The free-standing frame of an overhead lift assist has two columns on each side, of 101.6 mm square tube on 2,260 mm centres. They need a brace between them, centred 2,220 mm above the floor. At each end it meets a steel end plate, 170 mm square and 12.7 mm thick, with a 10 mm vent hole in its middle, that lies flat on the column's inner face. When the crane bridge runs into its end stop, allow 1 kN on each side frame, along the brace's direction and 2,700 mm above the floor; treat the column feet as hinges. People walk underneath, so keep 2,100 mm clear. Indoor use, 1,000 a year.

The brace works in bending, because it keeps the columns square to itself. Each column passes 500 N to its foot, which gives 500 × 2.22 = 1.11 kN m at the joint. The push above the brace adds up to 1 × 0.48 kN m, so I design for 1.59 kN m.

A 76.2 mm square tube with 3 mm wall has a section modulus of 19,800 mm³ and sees 80 MPa. A 50 mm tube of the same wall has 7,800 mm³ and would reach 204 MPa, too near the 235 MPa yield of S235. The underside is at 2,182 mm, clear of heads.

The length is 2,260 − 101.6 − 2 × 12.7 = 2,133 mm. Both ends are sawn square, so the end plates weld on parallel. There are no holes; all the bolting is in the plates, and their vent holes let hot air out of the tube during welding and baking. It is powder coated after welding.

CAD program (build123d, mm):

```python
"""Side tie."""

from build123d import *

UP, DOWN = (Align.CENTER, Align.CENTER, Align.MIN), (Align.CENTER, Align.CENTER, Align.MAX)
COLUMN_Y = (-470, 1790)
COLUMN = 101.6
TIE = 76.2
STEEL_WALL = 3
STEEL_CORNER = 6
FLANGE_T = 12.7
BAY = COLUMN_Y[1] - COLUMN_Y[0]
SIDE_TIE_LENGTH = BAY - COLUMN - 2 * FLANGE_T


def drill(places, d, depth):
    with Locations(*places):
        Cylinder(d / 2, abs(depth), align=DOWN if depth > 0 else UP, mode=Mode.SUBTRACT)


def square_tube(size, wall, corner, length, *patterns):
    """A tube along x about its middle, with holes (places, diameter, depth)."""
    with BuildPart() as tube:
        with BuildSketch(Plane.YZ):
            RectangleRounded(size, size, corner)
            RectangleRounded(size - 2 * wall, size - 2 * wall, corner - wall, mode=Mode.SUBTRACT)
        extrude(amount=length / 2, both=True)
        for pattern in patterns:
            drill(*pattern)
    return tube.part


result = square_tube(TIE, STEEL_WALL, STEEL_CORNER, SIDE_TIE_LENGTH)
```
